Each break of a switch pole has a stack of four steel plates that split the arc, carried between two side walls. Design the side wall, to serve on either side. Measure y from the contacts' pivot and z from the pole's parting plane. The plates are 1 mm thick, at z = 19, 21.5, 24 and 26.5, and reach from y = 18 to 32. Their bodies are 14 wide, with a tab on each side at y = 22 to 28, 6.04 long, which stands out 2 mm. The housing's pocket is 18.8 wide and runs from y = 17.7 to 35.8 at the parting plane; a draft of 0.5 degrees brings each of its walls in by 0.25 up to the roof, where it is 18.3 wide. Below lies live copper with its top at z = 1.5. The roof is at z = 28.5, dropping to 26 beyond y = 33.7. The wall must insulate and bear brief arcs. 320,000 a year.

Arcs and live copper call for a flame-retardant insulator, and 320,000 a year repay a multi-cavity mould, so the cheek is PA6-GF30 V0.

The pocket leaves 2.4 beside the plates at the parting plane and 2.15 at the roof. A thickness of 2 leaves 0.15 of play each side at the tightest and matches the tabs' length. Four slots, 1 x 6, go right through, and the tabs hold in them by 0.04 of interference. 1.5 of plastic remains between slots.

The outline follows the pocket, with a step at y = 32, behind the plates and just before the roof drops. Its lower edge is at z = 1.8, 0.3 above the copper, so the housing closes on the copper and not on the chute. Both faces have the same 0.5 chamfer, which leads the cheek into its pocket and lets one shape serve left and right.

The model, in CadQuery:

```python
"""Arc cheek. It has play over the fixed contact, so that the shells close on the contact and not on the chute."""

import cadquery as cq

WALL = 2
CORNER_R = 0.8
LEAD_IN = 0.5
PLAY = 0.1
SHELL_H = 30.5
STEP_H = 28
TAB_T = 3
CHUTE_Y = (18, 35.5)
CHUTE_PLAY = 0.3
CHEEK_T = 2
ARC_ZS, ARC_T, ARC_BACK = (19, 21.5, 24, 26.5), 1, 32
ARC_TAB = (22, 28)

bottom = TAB_T / 2 + CHUTE_PLAY
step = STEP_H - WALL - PLAY
top = SHELL_H - WALL

cheek = (
    cq.Workplane("YZ")
    .polyline(
        [
            (CHUTE_Y[0], bottom),
            (CHUTE_Y[1], bottom),
            (CHUTE_Y[1], step),
            (ARC_BACK, step),
            (ARC_BACK, top),
            (CHUTE_Y[0], top),
        ]
    )
    .close()
    .extrude(CHEEK_T / 2, both=True)
    .edges("|X")
    .fillet(CORNER_R)
    .faces("|X")
    .edges()
    .chamfer(LEAD_IN)
)

slots = (
    cq.Workplane("YZ")
    .pushPoints([(sum(ARC_TAB) / 2, z) for z in ARC_ZS])
    .rect(ARC_TAB[1] - ARC_TAB[0], ARC_T)
    .extrude(CHEEK_T / 2, both=True)
)

result = cheek.cut(slots)
```
